Four leads enter a drone's speed controller from below, through a 20 mm hole in a 3 mm metal plate. Design the plug that shuts that hole against spray and washing water, and keeps a tug on the leads from reaching their solder joints on the board just above.

The leads sit where the board's pads are. From the hole's centre: two power leads, 5 mm thick, at (0, ±4.2); the signal lead, 2.5 mm, at (-6.5, 0); the lamp lead, 2 mm, at (6.5, 0). The plug can go onto the leads before they are soldered. The plate gets warm in flight. We fit six to a drone, 1,800 a year.

A soft disc that is squeezed into the hole does both jobs, sealing at its rim and gripping at the leads. EPDM stands water, weather and the plate's warmth.

The disc is 3 mm thick like the plate, so it ends flush on both sides. It is 20.8 mm across; the 0.8 mm of oversize presses it against the hole and, through the rubber, closes it on the leads. Each of its four holes has its lead's own diameter and lies under its pad, so the leads run up straight. The least rubber left is 2.65 mm, between the signal lead and the rim.

Since the disc is threaded on before soldering, it needs no slits, which would leak. A flat outline with round holes can be cut from sheet with a steel-rule die, without a mould.

The model, in build123d:

```python
"""Cable grip. Shuts the way in the heat plate against spray, and takes the leads' pull off their solder. It goes on them before they are soldered.
The origin is in the plate's underside, 18 mm from the hole's centre toward -x."""

from build123d import *

ARM_LEADS = {"plus": (2.6, -1, 5), "minus": (-2.6, -1, 5), "signal": (0, 3.2, 2.5)}  # y, z and diameter in the loom
RUBBER_OVER = 0.8  # every rubber plug's oversize
WAY_X, WAY_D = 18, 20  # cable way up into the controller
LID_T = 3
ESC_PADS = {"plus": (WAY_X, 4.2), "minus": (WAY_X, -4.2), "signal": (WAY_X - 6.5, 0), "lamp": (WAY_X + 6.5, 0)}
LAMP_LEAD_D = 2


def along(at, way):
    return Plane(at, z_dir=way)


def peg(at, way, d, length, mode=Mode.ADD):
    add(Solid.make_cylinder(d / 2, length, along(at, way)), mode=mode)


with BuildPart() as grip:
    peg((WAY_X, 0, 0), (0, 0, 1), WAY_D + RUBBER_OVER, LID_T)
    for name, at in ESC_PADS.items():
        with Locations(at):
            Hole((ARM_LEADS[name][2] if name in ARM_LEADS else LAMP_LEAD_D) / 2)

result = grip.part
```
